A robot's forearm leaves its elbow at a right angle, and this hollow part makes the turn, with wires passing through. Take the point where the elbow's and the forearm's axes cross. The elbow's flange lies 52.35 mm from it: 116 mm across, with a 93.9 mm spigot 4.5 mm deep, twelve M4 screws on a 103 mm circle, whose heads pass through its keyholes before a 10° turn, as in a bayonet, and one M3 locking screw from the side. The forearm is a 75 mm tube whose last 18 mm are turned to 73.85 mm for bonding; that length begins 50 mm from the point. A 4 mm pin secures the bond from the side away from the flange, 9 mm along it. The elbow can pass on 182 N m. People work beside it, so the outside must be smooth. 500 a year.

A hollow quarter turn that narrows from 115.4 to 83 mm can't be turned, and milling it from a block would waste most of the metal. At 500 a year I cast it in A356 in sand with a core, machine the two ends and powder-coat it grey with those masked: a coat would fill the spigot's 0.08 mm of play, and the bare seam carries the arm's earth on.

The outside is one smooth fan of round sections, with a 5 mm wall. Two places differ. At the flange a rim 18 mm deep takes the M4 holes, drilled 10 mm deep, so 8 mm of unbroken metal runs on under them and feeds the casting all round. Only the two holes over the forearm end about 2 mm from the outside. The rim then fades into the wall over 5 to 8 mm. At the other end a socket, bored to 74 mm and 18 mm deep, gives the epoxy 0.15 mm on the diameter. Its wall is 4.5 mm at the mouth and grows inward, except on the side away from the flange, where it shrinks to 3.8 mm.

Rim and socket grow into each other on the inside of the turn. At the mouth 182 N m gives only 9 MPa, so casting sets the walls, not strength.

CAD program (CadQuery, mm):

```python
"""Elbow bend."""

from math import cos, pi, sin
import cadquery as cq

WRIST_OFFSET = 109.15
WRIST_STEP = 94.65
SHOULDER_STEP = 135.85
LARGE_D, LARGE_OUT = 116, 69
PILOT, SPIGOT, FLANGE = 94, 4.5, 3.5
M, N, SEAM_CIRCLE, SEAM_SCREW = 4, 12, 103, 10
LOCK_D = 3
PORT_STEP = 0.3
PIN_PRESS = 0.02
FOREARM_D = 75
TUBE_SKIM = 1
TUBE_PIN_D = 4
ELBOW_STEP = SHOULDER_STEP + WRIST_STEP - WRIST_OFFSET
BEND_FACE, BEND_MOUTH, BEND_MOUTH_D, BEND_SOCKET, BEND_WALL = ELBOW_STEP - LARGE_OUT, 50, 83, 18, 5
BEND_RIM, BEND_RIM_TAPER = 18, 13  # depth of the rim at the seam, and of the cone under it, which meets the wall partway
PITCH = 0.7

BEND_SEAM = cq.Plane((0, 0, BEND_FACE), (1, 0, 0), (0, 0, 1))
BEND_SOCKET_AT, BEND_SOCKET_D = cq.Plane((BEND_MOUTH, 0, 0), (0, 0, 1), (1, 0, 0)), FOREARM_D - TUBE_SKIM


def disc(d, z0, z1, at):
    return cq.Workplane(at).workplane(offset=z0).circle(d / 2).extrude(z1 - z0)


def bend_form(inset=0):
    """Round sections that fan through a quarter turn from the elbow's seam to the forearm's socket."""
    r, mouth = LARGE_D / 2 - PORT_STEP, BEND_MOUTH_D / 2
    sections = []
    for k in range(9):
        turn, share = k * pi / 16, k / 8
        full = 1 + 0.02 * sin(2 * turn)
        outer = cq.Vector(BEND_MOUTH - (BEND_MOUTH + r) * cos(turn) * full, 0, BEND_FACE - (BEND_FACE + mouth) * sin(turn) * full)
        inner = cq.Vector(r + (BEND_MOUTH - r) * share ** 4, 0, BEND_FACE + (mouth - BEND_FACE) * share)
        across = inner - outer
        plane = cq.Plane((outer + inner) * 0.5, across, across.cross(cq.Vector(0, 1, 0)))
        sections.append(cq.Workplane(plane).circle(across.Length / 2 - inset).val())
    return cq.Workplane(obj=cq.Solid.makeLoft(sections))


def bend_rim():
    """The rim for the seam screws and the forearm's socket, grown together. Under the screws' holes the rim runs on unbroken, and carries the riser's feed all round."""
    bore, low, outside = PILOT - 3, BEND_FACE - BEND_RIM - BEND_RIM_TAPER, LARGE_D + 20
    ring = (
        cq.Workplane("XZ")
        .polyline([
            (outside / 2, low), (outside / 2, BEND_FACE + 1),
            (bore / 2, BEND_FACE + 1), (bore / 2, BEND_FACE - BEND_RIM), (LARGE_D / 2, low),
        ])
        .close()
        .revolve(360, (0, 0, 0), (0, 1, 0))
        .rotate((0, 0, 0), (0, 0, 1), 180)
    )
    slab = cq.Workplane(BEND_SOCKET_AT).rect(2 * BEND_FACE, outside).extrude(-BEND_SOCKET)
    return (
        ring.union(slab)
        .cut(disc(bore, -LARGE_D, LARGE_D, cq.Plane.XY()))
        .union(disc(BEND_MOUTH_D + 8, -BEND_SOCKET, 1, BEND_SOCKET_AT))
        .cut(disc(FOREARM_D - 3, -BEND_SOCKET, LARGE_D / 2, BEND_SOCKET_AT))
    )


room = bend_form(BEND_WALL).cut(bend_rim())
bend = (
    bend_form()
    .cut(room)
    .cut(disc(PILOT, -SPIGOT - 0.5, 1, BEND_SEAM))
    .cut(disc(BEND_SOCKET_D, -BEND_SOCKET, 1, BEND_SOCKET_AT))
)

# blind taps for the seam screws
thread = SEAM_SCREW - FLANGE + 3 * PITCH
bend = (
    bend.copyWorkplane(cq.Workplane(BEND_SEAM))
    .polarArray(SEAM_CIRCLE / 2, 180 / N, 360, N)
    .cboreHole(M - PITCH, M, thread, thread + 2 * PITCH)
)

# lock screw: its tip bears on the mate's spigot and keeps the bayonet from turning back
wall_thickness = (LARGE_D - PILOT) / 2
bend = (
    bend.copyWorkplane(cq.Workplane("YZ", origin=(LARGE_D / 2 + 0.3, 0, BEND_FACE + LOCK_D / 2 - SPIGOT)))
    .hole(LOCK_D, wall_thickness + 0.5)
)

# pin through the forearm's socket
bend = (
    bend.copyWorkplane(cq.Workplane("YX", origin=(BEND_MOUTH - BEND_SOCKET / 2, 0, -BEND_MOUTH_D / 2 - 0.3)))
    .hole(TUBE_PIN_D - PIN_PRESS, 4.8 + 0.3)
)

result = bend
```
